Two 1.5 mm leads in a sleeve of 3.9 mm diameter have to get from a brake coil past a turning armature of 63 mm radius, and their plug must stand still enough to find its socket unseen as the motor is closed. Whatever guides them starts in a radial hole in the magnetic pole, 5.1 mm wide and 6 mm deep from the pole's 63 mm radius. It ends in the plug's 5.1 mm bore, 5 mm deep, which lies parallel to the shaft at 76 mm radius with its mouth 37.5 mm behind the hole's axis. Allow 20 N of push on the plug and 120 °C; 6,000 motors a year each take one.

A rigid tube does both jobs: it shields the leads and holds the plug. It is 5 mm outside with a 0.5 mm wall, so the sleeve has 0.1 mm of room in the 4 mm bore.

Annealed 304 bends without cracking and carries no flux, so it doesn't disturb the pole in which it stands. One bend of 10 mm radius turns the tube from radial to axial. It then runs at 76 mm radius, with 10.5 mm between its wall and the armature. With 0.1 mm of play in both bores, a loose tube would turn in the pole and tip the plug by 0.1 × 42.5 / 6 = 0.7 mm. Class H epoxy therefore fixes both ends, and a jig holds tube and plug in place while it cures.

The plug's 20 N acts 13 mm outside the pole. On a section modulus of 7.2 mm³ that is 20 × 13 / 7.2 = 36 MPa, which the soft tube bears without setting. The ends are deburred by tumbling to spare the leads.

CAD program (OpenSCAD, mm):

```openscad
// Lead tube.

$fn = 96;
eps = 0.01;

SHIELD_L = 75;
RING_L = 27;
CAP_T = 8;
CAP_SUNK = 3;
FRONT_BEARING = [35, 72, 17];
NOSE_L = 1;
BEARING_STOP_T = 3;
BRAKE_D = 126;
POLE_FLANGE_T = 8;
POLE_LIP = 1.8;
RING_MAGNET = [77.2, 104, 3];
COIL_LEAD_Z = -14.3;
OUTER_POLE_FROM = POLE_FLANGE_T + RING_MAGNET[2] - POLE_LIP;
DUCT_R = 76;
LEAD_TUBE_D = 5;
LEAD_TUBE_WALL = 0.5;
LEAD_TUBE_BEND = 10;
LEAD_TUBE_SUNK = 6;
LEAD_TUBE_BORE = LEAD_TUBE_D - 2 * LEAD_TUBE_WALL;
BRAKE_PLUG_L = 13;
BRAKE_PLUG_IN = 5;
BRAKE_PLUG_GRIP = 5;
BRAKE_SOCKET_COLLAR = [10, 1];
X_RING = -SHIELD_L;
X_HOUSING = X_RING - RING_L;
X_FRONT_BEARING = -CAP_SUNK - CAP_T - NOSE_L;
X_BEARING_STOP = X_FRONT_BEARING - FRONT_BEARING[2];
X_BRAKE = X_BEARING_STOP - BEARING_STOP_T;
X_OUTER_POLE = X_BRAKE - OUTER_POLE_FROM;
X_LEAD_TUBE = X_OUTER_POLE + COIL_LEAD_Z;
X_BRAKE_PLUG = X_HOUSING + BRAKE_SOCKET_COLLAR[1] - BRAKE_PLUG_IN + BRAKE_PLUG_L;

start_r = BRAKE_D / 2 - LEAD_TUBE_SUNK;
end_z = X_BRAKE_PLUG - BRAKE_PLUG_GRIP - X_LEAD_TUBE;

// A round rod along the tube's path, longer by extra at both ends.
module bent_rod(d, extra = 0) {
    // Outward from the shaft
    translate([0, start_r - extra, 0])
        rotate([-90, 0, 0])
            cylinder(d = d, h = DUCT_R - LEAD_TUBE_BEND - start_r + extra + eps);

    // The bend
    translate([0, DUCT_R - LEAD_TUBE_BEND, -LEAD_TUBE_BEND])
        rotate([90, 0, 90])
            rotate_extrude(angle = 90)
                translate([LEAD_TUBE_BEND, 0])
                    circle(d = d);

    // Along the shaft
    translate([0, DUCT_R, end_z - extra])
        cylinder(d = d, h = -LEAD_TUBE_BEND - end_z + extra + eps);
}

difference() {
    bent_rod(LEAD_TUBE_D);
    bent_rod(LEAD_TUBE_BORE, extra = eps);
}
```
